This plate is the inner wall of a hip or ankle block in a small walking robot; 40 are needed a year. From the block's roll axis, x runs forward and y toward the knee. On its inner face at (−16, 36) lies a servo's disc horn, 20 mm across, with four M3 threads on a 14 mm circle and a 6 mm centre-screw seat. A bush with a knurled shank, 5.05 mm thick and 4.8 long, enters from outside at (19, 20) and carries a free link. Two end trays butt on the inner face from y = −11.5 to 14.5, between |x| = 16.5 and 23.5. Each has M2 threads at |x| = 20, y = ±6, and a notch 5.2 mm high and 3.25 deep at y = 0, from |x| = 16.5 to 21.5. Near the axis, up to y = 11.5, fixed plates stand at x = ±26. The servo stalls at 3.2 N m and warms to 55 °C.

The horn's whole torque enters here and must reach the two trays. Four M2 screws in clearance holes would slip first, so I grow a square key for each tray's notch, 4.8 by 5 mm and 3 high. The keys stand 38 mm apart: 3.2 N m gives 84 N on each, about 6.5 MPa on the flank below the lead-in.

PETG keeps its shape at 55 °C. The plate is 2 mm thick and printed flat on its outer face, so keys and boss rise without support. At the horn, four drilled 3.2 mm holes take the screws; if friction fails, each bears 114 N, or 19 MPa.

Two millimetres are too little to hold a pressed shank, so a boss 10 mm across makes the plate 5 mm deep there. Near the roll axis the edges stop at x = ±25, a millimetre clear of the fixed plates. A window lightens the middle. Two shallow 2.1 mm holes mark the outer face; they are blind, as the keys stand behind them.

The part in FreeCAD (millimetres):

```python
"""Inner block side A."""

import FreeCAD as App
import Part
from FreeCAD import Vector
from math import asin, atan2, cos, hypot, radians, sin

SIDES = (-1, 1)
PLATE = 2
RAIL_TOP = 7  # a rail's height, with its plate
RAIL_SCREW = 3.5  # frame screw from the railed plate's outer face, and from the rail's top
TENON_OUT = 1
KEY, KEY_H, KEY_AT = 5, 3, (RAIL_TOP + PLATE) / 2  # square keys carry the servos' torque from the sides of blocks and arms into their rails
FIT, LEAD_IN = 0.1, 0.3  # play on each side of a printed seat, and the chamfer at a mouth
CLEAR = 2.5
M3_CLEAR = 3.2
SPARE_HOLE = 2.1  # left empty
PAD = 1.5
SERVO_H = 40
HORN_CIRCLE = 14
HORN_HOLES = [(HORN_CIRCLE / 2 * cos(radians(a)), HORN_CIRCLE / 2 * sin(radians(a))) for a in range(0, 360, 90)]
HORN_CENTRE = 6
SERVO_FACE = SERVO_H / 2  # from the middle of a joint: the case's faces,
CAGE = SERVO_FACE + PAD + PLATE  # the outside of the plates that hold it,
PIVOT_D = 5
BOSS_D, BOSS_TOP = 10, 5  # a link bush's knurled shank is pressed into such a boss
FRONT_PIVOT, REAR_PIVOT = (19, 20), (-16, 36)
BLOCK_BACK = 11.5  # a block's edge away from the knee
FRONT_LOBE, REAR_LOBE = 6, 10.5
BLOCK_SCREWS, BLOCK_HOLE = (-6, 6), 19
BLOCK_END_HIGH = 14.5


def belt(*wheels):
    """An outline that runs anticlockwise round circles (x, y, r): r = 0 is a corner, r < 0 a hollow."""
    runs = []
    for (x0, y0, r0), (x1, y1, r1) in zip(wheels, wheels[1:] + wheels[:1]):
        way = atan2(y1 - y0, x1 - x0) - asin((r1 - r0) / hypot(x1 - x0, y1 - y0))
        out = Vector(sin(way), -cos(way), 0)
        runs.append((Vector(x0, y0, 0) + out * r0, Vector(x1, y1, 0) + out * r1, out))
    edges = []
    for (start, end, out), (onward, _, turned), (x, y, r) in zip(runs, runs[1:] + runs[:1], wheels[1:] + wheels[:1]):
        edges.append(Part.LineSegment(start, end).toShape())
        if (onward - end).Length > 1e-6:
            middle = Vector(x, y, 0) + (out + turned).normalize() * r
            edges.append(Part.Arc(end, middle, onward).toShape())
    return Part.Face(Part.Wire(edges))


def plate(outline, thickness=PLATE):
    return outline.extrude(Vector(0, 0, thickness))


def window(outline):
    return outline.extrude(Vector(0, 0, RAIL_TOP + 1))


def holes(points, d):
    return [Part.makeCylinder(d / 2, 4 * RAIL_TOP, Vector(x, y, -2 * RAIL_TOP)) for x, y in points]


def keys(y):
    """On the inner face of a block's or arm's side: one key for the rail of each end plate."""
    made = []
    for s in SIDES:
        corner = Vector(s * (CAGE - KEY_AT) - KEY / 2 + FIT, y - KEY / 2, 0)
        key = Part.makeBox(KEY - 2 * FIT, KEY, PLATE + KEY_H, corner)
        top = [e for e in key.Edges if e.CenterOfMass.z > PLATE + KEY_H - 1e-4]
        made.append(key.makeChamfer(LEAD_IN, top))
    return made


def horn_seat(x=0, y=0, centre=HORN_CENTRE):
    return holes([(x, y)], centre) + holes([(x + dx, y + dy) for dx, dy in HORN_HOLES], M3_CLEAR)


edge = FRONT_PIVOT[0] + FRONT_LOBE  # both edges clear the plates between which the block rolls
piece = plate(belt((2 - edge, 2 - BLOCK_BACK, 2), (edge - 2, 2 - BLOCK_BACK, 2), (*FRONT_PIVOT, FRONT_LOBE), (19, 51.5, -25), (*REAR_PIVOT, REAR_LOBE), (-edge, BLOCK_END_HIGH, 0)))
piece = piece.cut(window(belt((-13, -1, 3), (12, -1, 3), (12, 10, 3), (-3, 14, 8), (-13, 19, 3))))

boss = Part.makeCylinder(BOSS_D / 2, BOSS_TOP, Vector(*FRONT_PIVOT, 0))
piece = piece.multiFuse([boss] + keys(0)).removeSplitter()

cuts = horn_seat(*REAR_PIVOT)
# the link bush is pressed in at the face z = 0
cuts += holes([FRONT_PIVOT], PIVOT_D)
cuts.append(Part.makeCone(PIVOT_D / 2 + LEAD_IN, PIVOT_D / 2, LEAD_IN, Vector(*FRONT_PIVOT, 0)))
cuts += holes([(s * (CAGE - RAIL_SCREW), y) for s in SIDES for y in BLOCK_SCREWS], CLEAR)
# blind, since the keys stand behind them
cuts += [Part.makeCylinder(SPARE_HOLE / 2, TENON_OUT, Vector(s * BLOCK_HOLE, 0, 0)) for s in SIDES]
for tool in cuts:
    piece = piece.cut(tool)

result = piece.removeSplitter()
Part.show(result)
```
